The knee of a leg prosthesis turns on two needle bearings pressed into one through bore, from opposite ends. Something must set their depth and keep them apart for the life of the joint.

- Bore: 17.96 mm in diameter, 48 mm long.
- Bearings: 18 mm outside, 14 mm long, each to finish flush with its end of the bore.
- A 12 mm axle passes through and turns against the bore; it must not touch this part.
- It carries no load from walking, only the push of the second bearing as it goes in.
- It must drop in by hand. 1,000 a year.

The length follows from the bore: 48 - 2 × 14 = 20 mm. The loose sleeve can't stop the first bearing, so the fitter presses that one in with a flat plate wider than the bore's mouth, until the plate meets the end of the bore. Then that end rests on the plate, so the first bearing can't be pushed out again, the sleeve drops in, and the second bearing is pressed down to it and comes flush. Neither needs a depth gauge.

A shoulder inside the bore would do the same job, but the bore could then no longer be cut straight through in one pass, and the two bearing seats might not line up. A loose sleeve keeps it plain.

I turn it from 6061, because it sees no walking load. The outside is 17.9 mm, so it slides in by hand. The inside is 14 mm, which leaves 1 mm all round the axle and a wall of nearly 2 mm, of which 1.15 mm is flat between the chamfers, to meet the bearings' end faces. Chamfers of 0.4 mm keep the edges from scraping the bore.

The part in OpenSCAD (millimetres):

```openscad
// Bearing spacer.

$fn = 96;

HEAD_HUB_END = 24;
AXLE_D = 12;
NEEDLE_D = 18;
NEEDLE_LENGTH = 14;

// A bush between two diameters, with its edges chamfered.
module ring(inner, outer, z0, z1, edge) {
    r = inner / 2;
    big = outer / 2;
    rotate_extrude()
        polygon([
            [big - edge, z0], [big, z0 + edge], [big, z1 - edge], [big - edge, z1],
            [r + edge, z1], [r, z1 - edge], [r, z0 + edge], [r + edge, z0]
        ]);
}

ring(AXLE_D + 2, NEEDLE_D - 0.1, NEEDLE_LENGTH - HEAD_HUB_END, HEAD_HUB_END - NEEDLE_LENGTH, 0.4);
```
